Please design the top plate of a quadcopter's body. The battery rides on it and the arms' clamps hang on to it.

From the rotors' centre (x forward, y left), M3 screws come at (±39, ±36) and (0, ±48) for the clamps, at (110, ±32) and (-120, ±32) for the corner posts, and at (-86, ±10.5) and (-109.5, ±10.5) for an antenna mast. An antenna lead with a grommet for an 8 mm hole passes at (-103, -22). Two 20 mm battery straps go down and up again at y ±19, at x -25 and x 30.

In a full climb the battery presses with 43 N. One rotor's full thrust, for seconds, puts about 240 N into a corner clamp screw, in the plate's plane. Bare circuit boards lie below, so it must insulate. The shop cannot work carbon laminate. We build 300 a year.

An insulating, light and stiff sheet is wanted, and carbon is ruled out. Phenolic laminate of 2 mm does it, drilled and cut on a router.

Battery: treat the deck as a beam 72 mm between the clamp screws, and count 110 mm of its length less two 22 mm strap slots, so 66 mm. The bending moment is 43 × 72 / 4 = 774 N mm and the section modulus 66 × 2² / 6 = 44 mm³, so 18 MPa.

Arms: 240 N on one M3 screw bears with 240 / (3 × 2) = 40 MPa. Because the thrust lasts only seconds, I accept this, but it deserves a load test.

The strap slots are 22 × 3.6 with round ends, so 20 mm webbing threads easily. They run along the body, in line with one another. The outline is widest, about 108, at the middle clamp screws, and narrows toward both ends. Its corners have a 2 mm radius.

The model, in FreeCAD:

```python
"""Deck."""

import FreeCAD as App
import Part
from FreeCAD import Vector

CLEAR = {1.6: 1.9, 2: 2.3, 2.5: 2.8, 3: 3.3}  # clearance holes
PLATE_T = 2
FRONT_POSTS, REAR_POSTS = [(110, 32), (110, -32)], [(-120, 32), (-120, -32)]
ROOT_POINTS = [(39, 36), (0, 48), (-39, 36)]
ROOT_SCREWS = ROOT_POINTS + [(-x, -y) for x, y in ROOT_POINTS]
DECK_PLAN = [(117, 38), (104, 38), (104, 33), (82, 33), (82, 39), (64, 43), (40, 43), (0, 54), (-40, 42), (-78, 42), (-82, 37), (-125, 37)]
STRAP_X = (-25, 30)
STRAP_Y = 19
STRAP_SLOT = (22, 3.6)
STRAP_SLOTS = [(x, side * STRAP_Y) for x in STRAP_X for side in (1, -1)]
MAST_X = -96
MAST_SCREWS = [(10, 10.5), (10, -10.5), (-13.5, 10.5), (-13.5, -10.5)]
MAST_LEAD = (-103, -22)


def both_sides(half):
    return half + [(x, -y) for x, y in reversed(half)]


def slab(points, height, r):
    wire = Part.makePolygon([Vector(x, y, 0) for x, y in points + points[:1]])
    solid = Part.Face(wire).extrude(Vector(0, 0, height))
    corners = [e for e in solid.Edges if abs(e.CenterOfMass.z - height / 2) < 1e-4]
    return solid.makeFillet(r, corners)


def bores(d, depth, at):
    return [Part.makeCylinder(d / 2, depth, Vector(x, y, 0)) for x, y in at]


def strap_slot(x, y, depth):
    length, width = STRAP_SLOT
    r = width / 2
    c = length / 2 - r
    a, b = Vector(x - c, y - r, 0), Vector(x + c, y - r, 0)
    p, q = Vector(x + c, y + r, 0), Vector(x - c, y + r, 0)
    wire = Part.Wire([
        Part.LineSegment(a, b).toShape(),
        Part.Arc(b, Vector(x + c + r, y, 0), p).toShape(),
        Part.LineSegment(p, q).toShape(),
        Part.Arc(q, Vector(x - c - r, y, 0), a).toShape(),
    ])
    return Part.Face(wire).extrude(Vector(0, 0, depth))


deck = slab(both_sides(DECK_PLAN), PLATE_T, 2)
cuts = bores(CLEAR[3], PLATE_T, FRONT_POSTS + REAR_POSTS + ROOT_SCREWS + [(MAST_X + x, y) for x, y in MAST_SCREWS])
cuts += bores(8, PLATE_T, [MAST_LEAD])
cuts += [strap_slot(x, y, PLATE_T) for x, y in STRAP_SLOTS]  # for 20 mm battery webbing

result = deck.cut(cuts)
Part.show(result)
```
